People lean on the turret of a small camera vehicle, so the turret's roof must take 50 N straight down above the tilt axis. From that axis on the centreline, x rearward: the roof half meets the lower shell at z 7.6, from x -43 to 59, 56 wide and narrowing to 24 at the tail. An inner frame offers four bearing faces at z 13, at x -29 and 16, y ±17, with M3 nuts below; two on a diagonal have seats 1 deep for location: a round one of 6.4 at (-29, -17), and at (16, 17) a slot 6.4 wide and 7.2 long, in line with the first. One more M3 screw goes into the lower shell at x 38 on the centreline. The camera cover is bolted to the front face by an M3 screw at z 13.8. The tilt servo's upright, which reaches up to z 14.5 as the turret tilts, must stay clear. Fifty a year, for indoor use.

A hand's load should go straight into the inner frame, not into the shell's thin edge. Four bosses, 8.6 across, hang from the roof and bear flat on the frame, with about 9 N on each front one and 16 N on each rear one. Two of them end in 6.2 spigots, 0.8 long, which locate the roof. A fifth boss at the tail reaches down to the lower shell.

The roof is 2 thick at z 19. A solid ridge 5 high runs along its middle, between the rows of screws, and stiffens the span that the hand presses on. Screw heads sink into 6.2 counterbores, and the holes are 3.6 to allow for the spacing of two prints. The flanks lean inward, with an upright cheek on each side.

A block behind the front edge holds the cover's nut in a side slot. The part is PLA, printed with its parting face on the bed and supports inside.

The part in CadQuery (millimetres):

```python
"""Turret top."""

import math
import cadquery as cq

M3_HOLE, M3_BORE = 3.4, 6.2
NUT_POCKET = 5.7
NUT_SLOT_T = 4.4
M3_COARSE = 3.6
WALL = 2
LAYER = 0.2
SPIGOT_D = 6.2
SPIGOT_L = 1
TOWER_W = 10
TABLE_TOP = 13
T_Y, ROOF_Y, ROOF_Z, PART_Z = 28, 22.5, 19, 7.6
BELLY_Z, JAW_Z = -21, -19.2  # underside of the whole turret; this part keeps only what lies above PART_Z
FACE_X, COVER_X, T_CORNER, T_TAIL, T_TAIL_Y = -78.5, -43, 42, 59, 12
TURRET_SECTION = [(T_Y, BELLY_Z), (T_Y, PART_Z), (ROOF_Y, ROOF_Z)]
TURRET_SIDE = [(FACE_X, -14), (FACE_X, 6), (-70, 11.5), (-48.5, ROOF_Z), (39.5, ROOF_Z), (T_TAIL, 9.3), (T_TAIL, -2), (-24, -20), (COVER_X, BELLY_Z), (-70, JAW_Z)]
TURRET_PLAN = [(FACE_X, 14.6), (-61, 25.3), (COVER_X, T_Y), (T_CORNER, T_Y), (T_TAIL, T_TAIL_Y)]
TAIL_FACET = [(T_CORNER, T_Y, PART_Z), (T_TAIL, T_TAIL_Y, PART_Z), (45, 23.5, 16)]
BULGE_SIDE, BULGE_EDGE = [(-26.5, PART_Z), (-24.5, ROOF_Z), (11.5, ROOF_Z), (18, PART_Z)], (1, 3.2)
RIDGE_FOOT, RIDGE_TOP, RIDGE_H = (-41.5, 26, 10.8), (-24.5, 11.7, 9), 5
ROOF_SCREWS, TAIL_SCREW_X, ROOF_SEAT, BOSS_D = [(x, y) for x in (-29, 16) for y in (-17, 17)], 38, 16.8, 8.6
COVER_TOP_SCREW = (-48, 0, 13.8)  # at the head's seat
COVER_NUT_WALLS, NUT_BLOCK = (2.4, 4.8, 4.8), 5.6


def block(xs, ys, zs):
    size = [b - a for a, b in (xs, ys, zs)]
    return cq.Workplane("XY", origin=(xs[0], ys[0], zs[0])).box(*size, centered=False)


def prism(plane, points, half, inset=0):
    profile = cq.Workplane(plane).polyline(points).close()
    if inset:
        profile = profile.offset2D(-inset, "intersection")
    return profile.extrude(half, both=True)


def both_sides(half):
    """A whole cross-section from its right half."""
    return half + [(-y, z) for y, z in reversed(half)]


def facet(body, corners, inset=0):
    """Cuts a corner off on both sides; the three points lie on the right one."""
    a, b, c = (cq.Vector(*corner) for corner in corners)
    out = (b - a).cross(c - a).normalized()
    if out.y < 0:
        out = out * -1
    corner = cq.Workplane(cq.Plane(a - out * inset, normal=out)).rect(200, 200).extrude(100)
    return body.cut(corner).cut(corner.mirror("XZ"))


def turret_body(inset=0):
    """The turret without cheeks and ridge; with an inset, the room in it."""
    plan = [(x, -y) for x, y in TURRET_PLAN] + TURRET_PLAN[::-1]
    body = (
        prism("XZ", TURRET_SIDE, T_Y + 1, inset)
        .intersect(prism("YZ", both_sides(TURRET_SECTION), -FACE_X + 1, inset))
        .intersect(prism("XY", plan, -BELLY_Z + 1, inset))
    )
    return facet(body, TAIL_FACET, inset)


cheeks = prism("XZ", BULGE_SIDE, T_Y).intersect(
    prism("YZ", both_sides([(T_Y, PART_Z), (T_Y, ROOF_Z - BULGE_EDGE[1]), (T_Y - BULGE_EDGE[0], ROOF_Z)]), T_TAIL)
)

(foot_front, foot_rear, foot_half), (top_front, top_rear, top_half) = RIDGE_FOOT, RIDGE_TOP
ridge = (
    cq.Workplane("XY", origin=(0, 0, ROOF_Z))
    .moveTo((foot_front + foot_rear) / 2, 0)
    .rect(foot_rear - foot_front, 2 * foot_half)
    .workplane(offset=RIDGE_H)
    .moveTo((top_front + top_rear) / 2, 0)
    .rect(top_rear - top_front, 2 * top_half)
    .loft(ruled=True)
)

top = (
    turret_body()
    .union(cheeks)
    .union(ridge)
    .cut(turret_body(WALL))
    .intersect(block((COVER_X, T_TAIL + 1), (-T_Y - 1, T_Y + 1), (PART_Z, ROOF_Z + RIDGE_H + 1)))
)

# Bosses for the five roof screws, two of them with a spigot for the inner frame, and a nut block for the camera cover
tail_screw = (TAIL_SCREW_X, 0)
for points, end in ((ROOF_SCREWS, TABLE_TOP), ([tail_screw], PART_Z)):
    top = top.union(
        cq.Workplane("XY", origin=(0, 0, end))
        .pushPoints(points)
        .circle(BOSS_D / 2)
        .extrude(ROOF_Z - 1 - end)
    )

# Two of four bosses end in a spigot; all four bear on their ends
spigots = (
    cq.Workplane("XY", origin=(0, 0, TABLE_TOP))
    .pushPoints([ROOF_SCREWS[0], ROOF_SCREWS[-1]])
    .circle(SPIGOT_D / 2)
    .extrude(-(SPIGOT_L - LAYER))
    .faces("<Z")
    .edges()
    .chamfer(0.3)
)
top = (
    top.union(spigots)
    .copyWorkplane(cq.Workplane("XY", origin=(0, 0, ROOF_Z)))
    .pushPoints(ROOF_SCREWS + [tail_screw])
    .cboreHole(M3_COARSE, M3_BORE, ROOF_Z - ROOF_SEAT, ROOF_Z - PART_Z)
)

# Room for an M3 nut that slides in from the side, a corner of the hexagon at the closed end
nut_x = COVER_X + COVER_NUT_WALLS[0]
nut_r = NUT_POCKET / math.sqrt(3)
nut_slot = (
    cq.Workplane("YZ", origin=(nut_x, 0, COVER_TOP_SCREW[2]))
    .polyline([
        (TOWER_W / 2, -NUT_POCKET / 2),
        (TOWER_W / 2, NUT_POCKET / 2),
        (-nut_r / 2, NUT_POCKET / 2),
        (-nut_r, 0),
        (-nut_r / 2, -NUT_POCKET / 2),
    ])
    .close()
    .extrude(NUT_SLOT_T)
)
cover_hole = (
    cq.Workplane("YZ", origin=(COVER_X, 0, COVER_TOP_SCREW[2]))
    .circle(M3_HOLE / 2)
    .extrude(COVER_NUT_WALLS[0] + NUT_BLOCK)
)
top = (
    top.union(block((COVER_X, nut_x + NUT_BLOCK), (-TOWER_W / 2, TOWER_W / 2), (PART_Z + 2, ROOF_Z - 1)))
    .cut(nut_slot)
    .cut(cover_hole)
)

result = top
```
